Design the sheet for a servo motor's stator stack, 110 mm long. The rotor has ten poles and is 63.8 mm across. The stator has twelve teeth with one coil each.

- Flux: about 1.6 mWb peak through each tooth, at 250 Hz.
- Housing: aluminium, bored 128 mm, shrunk on. It must still hold 60 N m of torque at 120 °C, without pins.
- Coils: 53 turns of 1.09 mm wire, wound in place by a needle of 3.2 x 10 mm. Slots are lined with 0.25 mm film.
- Insulating end caps locate on each tooth's centreline by a 2.85 mm peg, 59.5 mm from the axis.
- 5,000 motors a year. The press frees one piece a stroke.

At 250 Hz thin sheet keeps the iron cool, so I take 0.35 mm M270-35A, coated with bonding varnish. The stack needs 314 sheets. With one piece freed a stroke, all twelve teeth must be one ring; loose teeth would need twelve times the strokes. A progressive die punches it.

A tooth 11 mm wide carries 1.6 mWb / (11 x 110 mm²) = 1.3 T. Half of that flux turns each way into the yoke, which is 5.6 mm deep behind the middle of a slot, so the yoke works at the same level. The shoes leave a mouth of 4.8 mm, or 0.8 mm on each side of the needle.

The bore is 65 mm, for a 0.6 mm gap. The outside is 128.2 mm. Aluminium outgrows steel by 0.0015 mm a kelvin here, so 0.05 mm of the 0.2 mm interference remains at 120 °C. The 3 mm holes serve the stacking jig first and then the caps' pegs.

The model, in build123d:

```python
"""Stator lamination."""

import math
from build123d import *

STATOR_SHEET = 0.35  # thin, so that the iron stays cool at the rated speed
TEETH, SEAT_D, STATOR_BORE = 12, 128, 65
STATOR_TIGHT = 0.2
TOOTH_W, SHOE_BACK, SHOE_TIP, SHOE_W, SLOT_FLOOR, SLOT_R = 11, 34.2, 32.8, 12.6, 56.5, 0.75
PEG_AT = 59.5
PEG_D = 3
TOOTH_ANGLES = [(k + 0.5) * 360 / TEETH for k in range(TEETH)]


def polar(radius, angle):
    return radius * math.cos(math.radians(angle)), radius * math.sin(math.radians(angle))


def slot_wall(points):
    """Points given on a tooth (along it, across it), as both walls of the slot that lies on the x axis."""
    c, s = polar(1, 180 / TEETH)
    lower = [(x * c + y * s, y * c - x * s) for x, y in points]
    return [*lower, (SLOT_FLOOR / c, 0), *[(x, -y) for x, y in reversed(lower)]]


SLOT = slot_wall([(STATOR_BORE / 2 - 2, SHOE_W / 2 - 0.6), (SHOE_TIP, SHOE_W / 2), (SHOE_BACK, TOOTH_W / 2), (SLOT_FLOOR, TOOTH_W / 2)])


def slot_outline():
    with BuildSketch() as slot:
        with BuildLine():
            Polyline(*SLOT, close=True)
        make_face()
        fillet([v for v in slot.vertices() if v.X > SLOT[1][0] + 0.1], SLOT_R)
    return slot.sketch


slot = slot_outline()
with BuildPart() as lamination:
    with BuildSketch():
        Circle((SEAT_D + STATOR_TIGHT) / 2)
        Circle(STATOR_BORE / 2, mode=Mode.SUBTRACT)
        with PolarLocations(0, TEETH):
            add(slot, mode=Mode.SUBTRACT)
        with PolarLocations(PEG_AT, TEETH, TOOTH_ANGLES[0]):
            Circle(PEG_D / 2, mode=Mode.SUBTRACT)  # for the stacking jig, and then for the end caps
    extrude(amount=STATOR_SHEET)

result = lamination.part
```
